This is the body of a 32 g indoor racing quadcopter. It carries everything else and guards the rotors. Datum: centre of the craft, ground at z = 0, nose toward -y; mm.

- Four motors, cans 6 x 15, axes at x, y = ±23, undersides at z 2.3. Leads leave below; cans need air.
- 31 mm rotors, tips between z 19 and 21, guarded all round. Thrust 0.14 N each.
- Control board on four grommets, bore 2.8, at (±18, 0) and (0, ±18), held between z 18.4 and 22.4. 1.4 mm tapping screws come down at each.
- The head locates on the two side points, in sockets 2.86 wide reaching z 22.9. Away from the four grommets stay below z 22.
- Battery 11.5 x 48, 6 to 7 thick, slides in from behind; underside z 9.6, front end y -19. A sponge presses it down with about 5 N.
- Leads are held clear of the rotors. Each motor's pair of 0.6 mm wires leaves 0.9 off its axis, toward the centre, and runs under its duct to a plug below the board, at (±9.2, ±5.6) and down to z 14.9. The battery lead's two 1.3 mm wires pass under the rear left duct.
- Survives wall hits and a 1.5 m fall.
- 20,000 a year.

Crashes decide the material: polypropylene bends where a stiffer plastic would crack. One injection moulding keeps each motor true to its guard.

The ducts have a 32 mm bore, which leaves about 0.6 mm at the rotor tips, and a 0.85 mm wall that opens into a stiffening lip. Three struts, 2.6 mm deep, carry each motor holder.

A collar with two lands 5.88 mm apart grips the 6 mm can by springing oval. Below z 11 the holder is only a stirrup, 4 mm wide at the ground, so air reaches the can; its rounded end is the foot, notched for the leads.

Posts 2.8 mm across have 1.15 mm pilots for the screws. The side posts stand 0.5 mm higher to locate the head.

The battery rides on three 4 mm straps and stops at the front web. The rear post stands on a bridge at z 16.9, leaving 7.3 mm for a 7 mm cell. The windows' shut-off faces lean 3°, so the mould needs no slides.

CAD program (FreeCAD, mm):

```python
"""Frame."""

import math
import FreeCAD as App
import Part
from FreeCAD import Vector

ARM = 23  # motor axes from the centre, each way
CORNERS = [(-1, 1), (-1, -1), (1, 1), (1, -1)]  # rotors 1 to 4: rear right, front right, rear left, front left
POST_RADIUS = 18  # the 25.5 mm square of whoop flight boards, turned 45 degrees
POSTS = [(0, -POST_RADIUS), (0, POST_RADIUS), (-POST_RADIUS, 0), (POST_RADIUS, 0)]
DRAFT, SHUT_OFF = 1, 3  # of moulded walls, and of faces along which steel shuts on steel
FRAME_WALL = 0.85
DUCT_BORE, DUCT_BOTTOM, DUCT_THROAT, DUCT_TOP = 32, 14.2, 18.4, 21.7
LIP_RADIUS, LIP_EDGE = 18.6, 0.5
LIP_UNDERSIDE = DUCT_TOP - LIP_EDGE
PADS, PAD_WIDTH, PAD_FROM, PAD_TO, PAD_RISE = 3, 2.2, 16.4, 17.5, 0.2  # ejector pads on each lip
STRUT_ANGLES = (0, 90, 225)
STRUT_WIDTH, STRUT_TOP, HOLDER_TOP = 1.1, 16.8, 17.1
HOLDER_D, COLLAR_BOTTOM = 8, 11
HOLDER_FOOT, HOLDER_DRAFT, HOLDER_LEAD_IN = 6.1, 0.55, 0.7
HOLDER_BORE, HOLDER_LAND, HOLDER_GRIP = 5.88, 2.5, 2.8  # two straight lands above the windows grip a 6 mm coreless motor, and the collar springs oval
STIRRUP_WIDTH, FOOT_RADIUS, FOOT_FLOOR = 4, 2.5, 1
MOTOR_SEAT, LEDGE_GAP = 2.3, 4.2  # the motor stands on two ledges, clear of its leads
LEAD_EXIT = 0.9
LEAD_NOTCH = 1.5
MOTOR_WIRE_D, POWER_WIRE_D, CLIP_PINCH = 0.6, 1.3, 0.2  # 28 and 24 AWG; each clip is so much narrower than its leads
CLIP_AT, CLIP_LENGTH, CLIP_DEPTH = 5.8, 1.6, 1.5  # on each inner strut, for the motor's pair side by side
CLAMP_AT, CLAMP_ANGLE, CLAMP_LENGTH, CLAMP_DEPTH = 15.2, 210, 3, 2.8  # under the rear left duct, for the battery lead's pair one above the other
WEB, WEB_TOP, GUSSET_RADIUS = 1.05, 18.4, 19.6  # webs between the ducts
SEAT_D, SEAT_BOTTOM, POST_D, POST_TOP = 4.4, 16.9, 2.8, 22.4
POST_SPIGOT = 0.5  # the side posts stand so much higher, and locate the head
POST_TOPS = [POST_TOP + (POST_SPIGOT if x else 0) for x, y in POSTS]
PILOT_D, PILOT_FLOOR = 1.15, 17.7  # for 1.4 mm tapping screws
BRIDGE_WIDTH, BRIDGE_SPREAD, BRIDGE_RAMP = 6.4, 3, (2, 0.9)  # the rear post stands on a plate between two webs, whose ramp leads the battery under it
STOP_Y, STOP_WIDTH, STOP_BOTTOM = -19.5, 9, 13.2  # the front web stops the battery
CAGE_WALL, CAGE_WIDTH, CAGE_LENGTH, CAGE_FLOOR, CAGE_SILL = 1, 11.9, 24.4, 9.6, 14.2  # for cells 6 to 7 thick
MOUTH_WIDTH, MOUTH_RAMP = 8, (2.8, 1.5)  # a lip flares down from the cage's rear strap: run and drop
HANGER_Y, CAGE_NOTCH = 12, 20.6
STRAP_WIDTH, STRAP_PITCH = 4, 10.2
MOTOR_D = 6
ORIGIN, UP = Vector(0, 0, 0), Vector(0, 0, 1)


def lean(height, angle=DRAFT):
    return height * math.tan(math.radians(angle))


def corner(sx, sy, z=0):
    """At a motor's axis, with the local 45 degree line pointing away from the centre."""
    return App.Placement(Vector(sx * ARM, sy * ARM, z), App.Rotation(UP, math.degrees(math.atan2(sy, sx)) - 45))


DUCTS = [corner(*c) for c in CORNERS]
CLAMP = DUCTS[2] * App.Placement(ORIGIN, App.Rotation(UP, CLAMP_ANGLE)) * App.Placement(Vector(CLAMP_AT, 0, 0), App.Rotation())  # +x points out of the duct, toward the battery


def polygon_face(points):
    return Part.Face(Part.makePolygon(points + points[:1]))


def along_x(points, reach):
    """A profile in y and z, extruded so far each way along x."""
    return polygon_face([Vector(-reach, y, z) for y, z in points]).extrude(Vector(2 * reach, 0, 0))


def along_y(points, reach):
    """A profile in x and z, extruded so far each way along y."""
    return polygon_face([Vector(x, -reach, z) for x, z in points]).extrude(Vector(0, 2 * reach, 0))


def spun(shape, angle):
    return shape.rotated(ORIGIN, UP, angle)


def tangent_arc(start, end, tangent):
    """An arc that leaves its start along the tangent."""
    chord = end - start
    length = chord.Length
    t, c = tangent * (1 / tangent.Length), chord * (1 / length)
    middle = start + (t + c) * (length / (2 * (1 + t.dot(c))))
    return Part.Arc(start, middle, end).toShape()


def duct_section(rise=0):
    """The duct's wall: a drafted barrel that opens into a bell mouth."""
    foot = DUCT_BORE / 2
    throat = foot + lean(DUCT_THROAT - DUCT_BOTTOM)
    upward = Vector(lean(1), 0, 1)
    inner, outer = Vector(throat, 0, DUCT_THROAT), Vector(throat + FRAME_WALL, 0, DUCT_THROAT)
    lip, rim = Vector(LIP_RADIUS, 0, LIP_UNDERSIDE), Vector(LIP_RADIUS - 0.5, 0, DUCT_TOP)
    barrel = Part.makePolygon([inner, Vector(foot, 0, DUCT_BOTTOM), Vector(foot + FRAME_WALL, 0, DUCT_BOTTOM), outer])
    edge = Part.makePolygon([lip, Vector(LIP_RADIUS - 0.05, 0, DUCT_TOP), rim])
    wire = Part.Wire(barrel.Edges + [tangent_arc(outer, lip, upward)] + edge.Edges + [tangent_arc(inner, rim, upward)])
    return spun(Part.Face(wire), 45).translated(Vector(0, 0, rise))


def duct_inside():
    """All that lies inside the middle of a duct's wall."""
    middle = (DUCT_BORE + FRAME_WALL) / 2
    points = [(0, DUCT_BOTTOM), (middle, DUCT_BOTTOM), (middle + 0.15, DUCT_THROAT + 0.5), (middle + 0.7, DUCT_THROAT + 1.9),
              (LIP_RADIUS - 0.5, LIP_UNDERSIDE + 0.1), (LIP_RADIUS - 0.5, POST_TOP), (0, POST_TOP)]
    return polygon_face([Vector(x, 0, z) for x, z in points]).revolve(ORIGIN, UP, 360)


def basin():
    """The room between the four ducts above the webs, where the board lies."""
    height = LIP_UNDERSIDE - WEB_TOP
    squares = []
    for half, z in ((ARM - 1, WEB_TOP), (ARM - 1 + lean(height, 10), LIP_UNDERSIDE)):
        squares.append(Part.makePolygon([Vector(x * half, y * half, z) for x, y in ((-1, -1), (1, -1), (1, 1), (-1, 1), (-1, -1))]))
    gusset = Part.makeCone(GUSSET_RADIUS, LIP_RADIUS, height)
    return Part.makeLoft(squares, True, True).cut([gusset.transformed(corner(*c, WEB_TOP).toMatrix()) for c in CORNERS])


def motor_room():
    """The holder's bore with its two lands, their ramps and the lead-in, and the room between the ledges."""
    mouth = HOLDER_FOOT / 2 + lean(HOLDER_TOP - MOTOR_SEAT, HOLDER_DRAFT)
    room = Part.makeCone(HOLDER_FOOT / 2, mouth, HOLDER_TOP - MOTOR_SEAT, Vector(0, 0, MOTOR_SEAT))
    lands = Part.makeBox(HOLDER_D, HOLDER_LAND, HOLDER_TOP, Vector(-HOLDER_D / 2, -HOLDER_LAND / 2, COLLAR_BOTTOM))
    room = room.cut(spun(lands, 45))
    grip_top = COLLAR_BOTTOM + HOLDER_GRIP
    grip = Part.makeCylinder(HOLDER_BORE / 2, HOLDER_GRIP, Vector(0, 0, COLLAR_BOTTOM))
    ramp = Part.makeCone(HOLDER_BORE / 2, mouth - 0.05, HOLDER_TOP - grip_top, Vector(0, 0, grip_top))
    lead_in = Part.makeCone(MOTOR_D / 2, mouth + 0.1, HOLDER_LEAD_IN, Vector(0, 0, HOLDER_TOP - HOLDER_LEAD_IN))
    top = LEDGE_GAP / 2
    foot = top - lean(MOTOR_SEAT - FOOT_FLOOR, 30)
    ledges = along_x([(-foot, FOOT_FLOOR), (foot, FOOT_FLOOR), (top, MOTOR_SEAT), (-top, MOTOR_SEAT)], MOTOR_D / 2)
    return room.multiFuse([grip, ramp, lead_in, spun(ledges, 45)]).removeSplitter()


def holder_windows():
    """What is open on both sides of the stirrup, below the collar."""
    half = STIRRUP_WIDTH / 2
    window = along_y([(half, 0), (HOLDER_D, 0), (HOLDER_D, COLLAR_BOTTOM), (half + lean(COLLAR_BOTTOM, SHUT_OFF), COLLAR_BOTTOM)], HOLDER_D)
    return [spun(window, 45), spun(window, 225)]


def lead_clip(leads, depth, length):
    """A fork along x, open downward under the ducts' foot, that pinches leads of this width."""
    gap = leads - CLIP_PINCH
    half, bottom = gap / 2 + FRAME_WALL, DUCT_BOTTOM - depth
    side = [(gap / 2, DUCT_BOTTOM), (gap / 2, bottom + 0.2), (gap / 2 + 0.15, bottom), (half, bottom), (half + lean(depth), DUCT_BOTTOM),
            (half, DUCT_BOTTOM + FRAME_WALL)]
    return along_x(side + [(-y, z) for y, z in reversed(side)], length / 2)


def ejector_pads():
    ring = duct_section(PAD_RISE).revolve(ORIGIN, UP, 360)
    pad = Part.makeBox(PAD_TO - PAD_FROM, PAD_WIDTH, POST_TOP, Vector(PAD_FROM, -PAD_WIDTH / 2, 0))
    return Part.makeCompound([ring.common(spun(pad, i * 360 / PADS)) for i in range(PADS)])


def holder_body():
    """The motor holder before it is opened, with its foot rounded."""
    waist = HOLDER_D / 2
    foot = Vector(waist - lean(DUCT_BOTTOM, 0.6), 0, 0)
    side = Vector(waist, 0, DUCT_BOTTOM)
    setback = FOOT_RADIUS / math.tan(math.radians(90 + 0.6) / 2)
    start = foot - Vector(setback, 0, 0)
    end = foot + (side - foot) * (setback / (side - foot).Length)
    centre = start + Vector(0, 0, FOOT_RADIUS)
    middle = centre + (foot - centre) * (FOOT_RADIUS / (foot - centre).Length)
    rest = Part.makePolygon([end, side, Vector(waist - lean(HOLDER_TOP - DUCT_BOTTOM), 0, HOLDER_TOP), Vector(0, 0, HOLDER_TOP), ORIGIN, start])
    wire = Part.Wire([Part.Arc(start, middle, end).toShape()] + rest.Edges)
    return Part.Face(wire).revolve(ORIGIN, UP, 360)


def duct():
    """One duct with its three struts, lead clip and motor holder; the holder's stirrup is the craft's foot."""
    waist = HOLDER_D / 2
    notch = Part.makeBox(waist, LEAD_NOTCH, FOOT_FLOOR, Vector(LEAD_EXIT - MOTOR_WIRE_D, -LEAD_NOTCH / 2, 0))
    part = holder_body().cut(holder_windows()).cut(spun(notch, STRUT_ANGLES[2]))
    foot = STRUT_WIDTH / 2
    top = foot - lean(STRUT_TOP - DUCT_BOTTOM, 2)
    section = polygon_face([Vector(waist - 0.5, y, z) for y, z in ((-foot, DUCT_BOTTOM), (foot, DUCT_BOTTOM), (top, STRUT_TOP), (-top, STRUT_TOP))])
    strut = section.extrude(Vector(DUCT_BORE / 2 + 0.8 - waist, 0, 0))
    clip = lead_clip(2 * MOTOR_WIRE_D, CLIP_DEPTH, CLIP_LENGTH).translated(Vector(CLIP_AT, 0, 0))
    part = part.multiFuse([duct_section().revolve(ORIGIN, UP, 360)] + [spun(strut, angle) for angle in STRUT_ANGLES]).removeSplitter()
    part = part.fuse(spun(clip, STRUT_ANGLES[2])).removeSplitter()
    return part.cut(motor_room()).removeSplitter()


def web(length, bottom):
    """An upright web along x that thickens toward the lips."""
    foot, top = WEB / 2 - lean(WEB_TOP - bottom, 0.6), WEB / 2 + lean(LIP_UNDERSIDE - WEB_TOP, 0.6)
    return along_x([(-foot, bottom), (foot, bottom), (top, LIP_UNDERSIDE), (-top, LIP_UNDERSIDE)], length / 2)


def cage_section(grow, bottom, top):
    """Across the battery cage, grow outside its inner faces."""
    foot, head = (CAGE_WIDTH / 2 + grow + lean(z - CAGE_FLOOR) for z in (bottom, top))
    return [(-foot, bottom), (foot, bottom), (head, top), (-head, top)]


def cage_room():
    """The battery's bay, and the notches in its walls that clear the motor plugs."""
    bay = along_y(cage_section(0, CAGE_FLOOR, POST_TOP), HANGER_Y + WEB)
    top = CAGE_NOTCH / 2
    sill = top - lean(WEB_TOP - CAGE_SILL, 10)
    notches = along_x([(-sill, CAGE_SILL), (sill, CAGE_SILL), (top, WEB_TOP), (-top, WEB_TOP)], CAGE_WIDTH / 2 + 2)
    return bay.fuse(notches).removeSplitter()


def make_webs():
    span = 2 * ARM - DUCT_BORE
    parts = [web(span + 4, DUCT_BOTTOM).translated(Vector(0, STOP_Y, 0))]
    parts += [spun(web(span + 4, DUCT_BOTTOM), 90).translated(Vector(x, y, 0)) for x, y in POSTS[2:]]
    parts.append(web(STOP_WIDTH, STOP_BOTTOM).translated(Vector(0, STOP_Y, 0)))
    for side in (-1, 1):
        parts.append(web(span + 4, SEAT_BOTTOM).translated(Vector(0, POST_RADIUS + side * BRIDGE_SPREAD / 2, 0)))
    bay = along_y(cage_section(0, CAGE_FLOOR, POST_TOP), ARM)
    for side in (-1, 1):
        parts.append(web(span + 10, DUCT_BOTTOM).translated(Vector(0, side * HANGER_Y, 0)).cut(bay))
    webs = parts[0].multiFuse(parts[1:]).removeSplitter()
    inside = duct_inside()
    return webs.cut(basin()).cut([inside.transformed(place.toMatrix()) for place in DUCTS]).removeSplitter()


def make_cage():
    cage = along_y(cage_section(CAGE_WALL, CAGE_FLOOR - CAGE_WALL, WEB_TOP), CAGE_LENGTH / 2).cut(cage_room())
    width, length = CAGE_WIDTH - 2, STRAP_PITCH - STRAP_WIDTH
    cage = cage.cut([Part.makeBox(width, length, CAGE_WALL, Vector(-width / 2, y - length / 2, CAGE_FLOOR - CAGE_WALL))
                     for y in (-STRAP_PITCH / 2, STRAP_PITCH / 2)])
    (run, drop), end = MOUTH_RAMP, CAGE_LENGTH / 2
    mouth = along_x([(end, CAGE_FLOOR), (end, CAGE_FLOOR - CAGE_WALL), (end + run, CAGE_FLOOR - CAGE_WALL - drop), (end + run, CAGE_FLOOR - drop)],
                    MOUTH_WIDTH / 2)
    return cage.fuse(mouth).removeSplitter()


def make_frame():
    one_duct, pads = duct(), ejector_pads()
    ducts = [one_duct.transformed(place.toMatrix()) for place in DUCTS]
    frame = ducts[0].multiFuse(ducts[1:])
    frame = frame.multiFuse([spun(pads, 90 - 90 * sx).translated(Vector(sx * ARM, sy * ARM, 0)) for sx, sy in CORNERS]).removeSplitter()
    frame = frame.fuse(make_webs()).removeSplitter()
    frame = frame.fuse(make_cage()).removeSplitter()
    (run, rise), front, back = BRIDGE_RAMP, POST_RADIUS - BRIDGE_SPREAD / 2, POST_RADIUS + (BRIDGE_SPREAD + WEB) / 2
    bridge = along_x([(front, SEAT_BOTTOM), (back, SEAT_BOTTOM), (back + run - 0.1, SEAT_BOTTOM + rise), (back + run - 0.1, WEB_TOP), (front, WEB_TOP)],
                     BRIDGE_WIDTH / 2)
    frame = frame.fuse(bridge).removeSplitter()
    frame = frame.fuse(lead_clip(POWER_WIRE_D, CLAMP_DEPTH, CLAMP_LENGTH).transformed(CLAMP.toMatrix())).removeSplitter()
    seats = [Part.makeCone(SEAT_D / 2 - 0.1, SEAT_D / 2, WEB_TOP - SEAT_BOTTOM, Vector(x, y, SEAT_BOTTOM)) for x, y in (POSTS[0], *POSTS[2:])]
    frame = frame.multiFuse(seats).removeSplitter()
    posts, pilots, mouths = [], [], []
    for (x, y), top in zip(POSTS, POST_TOPS):
        posts.append(Part.makeCone(POST_D / 2 + lean(top - WEB_TOP), POST_D / 2, top - WEB_TOP, Vector(x, y, WEB_TOP)))
        pilots.append(Part.makeCone(PILOT_D / 2 - lean(top - PILOT_FLOOR), PILOT_D / 2, top - PILOT_FLOOR, Vector(x, y, PILOT_FLOOR)))
        mouths.append(Part.makeCone(PILOT_D / 2 - 0.1, PILOT_D / 2 + 0.2, 0.3, Vector(x, y, top - 0.3)))
    frame = frame.multiFuse(posts).removeSplitter()
    return frame.cut(pilots).cut(mouths).removeSplitter()


result = make_frame()
Part.show(result)
```
